A moulded crossbar rocks through 20° to open and close a breaker's contact arms, and this part connects one arm to it. Take the crossbar's axis as datum. The bar offers a flat seat 6.5 mm out, in a groove 14.8 mm wide and 2 mm deep, with an M5 screw through the axis and a square nut, 8 mm across flats and 4 mm high. The arm is 10 mm thick and swings on a 6 mm pin, 28 mm out and 12 mm below. A 9 mm spring between nut and arm pushes with up to 190 N, and the arm needs a rest 6.5 mm below the axis, close to the seat. In the centre pole two drive links, 14.8 mm apart inside, load the pin with about 340 N. Output is 60,000 a year.

The part must hold a pin on both sides of the arm and bolt flat to a seat, which a folded channel does in one piece. I stamp it from 2 mm mild steel in a progressive die.

- **Width:** 10.4 mm inside gives the arm 0.2 mm a side. Outside it is 14.4 mm, so it drops into the groove, which keeps it from twisting, and passes between the links.
- **Nut:** its 11.3 mm diagonal cannot turn in the 10.4 mm channel, so the screw is tightened from one side.
- **Arm rest:** the web's lower edge lies 6.5 mm below the axis and serves as the stop.
- **Pin eyes:** 6.1 mm holes with at least 2.9 mm of metal round them. Bearing pressure is 340 / (2 x 2 x 6) = 14 MPa.

The cheeks' upper edge slopes from the seat down to the pin, and the inside bend radius is 1 mm.

CAD program (CadQuery, mm):

```python
"""Carrier. About the crossbar's axis."""

import cadquery as cq

CLEAR_M5 = 5.5
COPPER_T = 5
BAR_AT = (-25, 37)
ARM_AT = (3, 25)
STEEL_T = 2
BEND_R = 1
HOLE = 6.1
PLAY = 0.2
SEAT_T = 13
CARRIER_IN = COPPER_T + PLAY


def less(p, q):
    return p[0] - q[0], p[1] - q[1]


def outline(*corners):
    """A polygon; a corner's third number is its radius."""
    points = [c[:2] for c in corners]
    sketch = cq.Sketch().polygon(points + points[:1])
    for x, y, radius in (c for c in corners if len(c) == 3):
        sketch = sketch.vertices(cq.selectors.NearestToPointSelector((x, y, 0))).fillet(radius).reset()
    return sketch


def channel(start, inside, t, r):
    """A channel of sheet, open to +x, its web's outer face at x = start."""
    outer = (
        cq.Workplane("XY", origin=(start, 0, 0))
        .box(200, 200, 2 * (inside + t), centered=(False, True, True))
        .edges("|Y and <X")
        .fillet(r + t)
    )
    inner = (
        cq.Workplane("XY", origin=(start + t, 0, 0))
        .box(200, 220, 2 * inside, centered=(False, True, True))
        .edges("|Y and <X")
        .fillet(r)
    )
    return outer.cut(inner)


(x, y), r = less(ARM_AT, BAR_AT), SEAT_T / 2

profile = outline(
    (r, 5), (r, -r), (r + 5, -r, 1), (x - 3, y - 6, 4),
    (x + 6, y - 6, 5), (x + 6, y + 5, 5), (r + 7, 1.5, 2), (r + 3.5, 5, 1),
).push([(x, y)]).circle(HOLE / 2, mode="s").reset()

carrier = (
    cq.Workplane("XY")
    .placeSketch(profile)
    .extrude(CARRIER_IN + STEEL_T, both=True)
    .intersect(channel(r, CARRIER_IN, STEEL_T, BEND_R))
    .cut(cq.Workplane("YZ", origin=(r, 0, 0)).circle(CLEAR_M5 / 2).extrude(STEEL_T))
)

result = carrier
```
